Under the tongue of an earth lug, this part squeezes a copper wire of up to 4 mm², about 2.7 mm across when stranded, laid on either side of a screw. The tongue is 8.9 mm wide and 1.5 mm thick and ends 4 mm in front of the screw's axis; 7 mm behind the axis the lug widens to 11 mm. An M4 screw with an 8 mm head passes down through the tongue and draws the part up at 1.2 Nm, and its tip is staked 5.5 mm below the tongue's underside, which has to stop the part at an opening of 3 mm. It must neither turn with the screw nor let the wire slip out sideways, in damp air; 8,000 a year.

A U-shaped plate does it all: its floor presses the wire, and its two cheeks embrace the tongue, so it can't turn and the wire can't escape. The cheeks stand 9.8 mm apart. That clears the tongue by 0.45 mm on each side and leaves a 2.9 mm channel beside the screw for the wire. They rise 4.2 mm above the floor, so at 3 mm open they still overlap the tongue by 1.2 mm.

The sheet is 1.2 mm thick, too thin for an M4 thread, so a collar is drawn 1.3 mm down and tapped with it. Those 2.5 mm meet the staked tip at just 3 mm open.

At 1.2 Nm the screw pulls with about 1,500 N. Even with a wire on each side, the floor beside the hole sees 750 x 1.1 / 1.92 = 430 MPa. Soft DC01 forms well in a progressive die but would bend, so it is case hardened afterwards, then copper plated. The section through the hole is still to be tested.

The part in CadQuery (millimetres):

```python
"""Earth clamp."""

import cadquery as cq

CLAMP_W = 12.2  # a little wider than the lug, for a 2.9 channel on each side of the screw
CLAMP_L = 8
CLAMP_T = 1.2
CLAMP_BEND = 0.6
CHEEK_H = 4.2
CHEEK_R = 0.8
COLLAR_H = 1.3  # drawn and tapped under the clamp
EARTH_D = 4

channel = (
    cq.Workplane("XY")
    .box(CLAMP_W - 2 * CLAMP_T, CLAMP_L, CHEEK_H, centered=(True, True, False))
    .edges("|Y and <Z")
    .fillet(CLAMP_BEND)
)
collar = cq.Workplane("XY").circle((EARTH_D + CLAMP_T) / 2).extrude(-(CLAMP_T + COLLAR_H))

clamp = (
    cq.Workplane("XY", origin=(0, 0, -CLAMP_T))
    .box(CLAMP_W, CLAMP_L, CLAMP_T + CHEEK_H, centered=(True, True, False))
    .edges("|Y and <Z")
    .fillet(CLAMP_BEND + CLAMP_T)
    .cut(channel)
    .edges("|X and >Z")
    .fillet(CHEEK_R)
    .union(collar)
    .faces("<Z")
    .workplane()
    .hole(EARTH_D)
)

result = clamp
```
